Both ends of a magnet rotor have to be closed and given a place for balancing putty. The rotor turns at 2,000 rpm inside a stator bore of 112 mm. Datum: the end face of the magnets.

- Core step: 90 mm diameter, reaching 8 mm from the datum, where the core ends.
- Magnets: 102 mm inside, 110 mm outside; the piece must cover their end faces.
- It must not lead flux from one pole to the next.
- At least 3 cm³ of putty, applied from the end and held against centrifugal force.
- Bonded joint; working temperature about 120 °C.
- Room: within 111 mm diameter and 10 mm from the datum.
- 6,000 a year, two to a motor.

Stainless 304 is austenitic, so it does not short the poles as plain steel would. The part is a simple ring, turned from tube to save the middle and parted off.

It is 110 mm outside, level with the magnets, and 8 mm wide, level with the core's end. The 90.1 mm bore leaves 0.05 mm a side on the core step for adhesive, and a 0.6 mm chamfer clears the corner of the step.

The face away from the magnets is cut back by 2 mm from the bore out to 104 mm diameter. With the core step as its inner wall this forms an open channel 7 mm wide, which holds about 4.3 cm³ of putty. The 3 mm rim left outside it takes the centrifugal force, so the putty does not depend on its bond alone.

The part in CadQuery (millimetres):

```python
"""Balance ring. z = 0 lies against the magnets; the ledge in the other face takes the balancing putty."""

import cadquery as cq

CORE_D = 102
CORE_STEP_D = 90
TILE_T = 4
ROTOR_D = CORE_D + 2 * TILE_T
RING_W, RING_GLUE_GAP, PUTTY_D, PUTTY_DEPTH = 8, 0.1, 104, 2

RING_BORE_D = CORE_STEP_D + RING_GLUE_GAP
RING_LEDGE = [(PUTTY_D / 2, RING_W), (PUTTY_D / 2, RING_W - PUTTY_DEPTH), (RING_BORE_D / 2, RING_W - PUTTY_DEPTH)]

bore, outside = RING_BORE_D / 2, ROTOR_D / 2

result = (
    cq.Workplane("XZ")
    .polyline([(bore + 0.6, 0), (outside - 0.3, 0), (outside, 0.3), (outside, RING_W - 0.3), (outside - 0.3, RING_W), *RING_LEDGE, (bore, 0.6)])
    .close()
    .revolve(360, (0, 0), (0, 1))
)
```
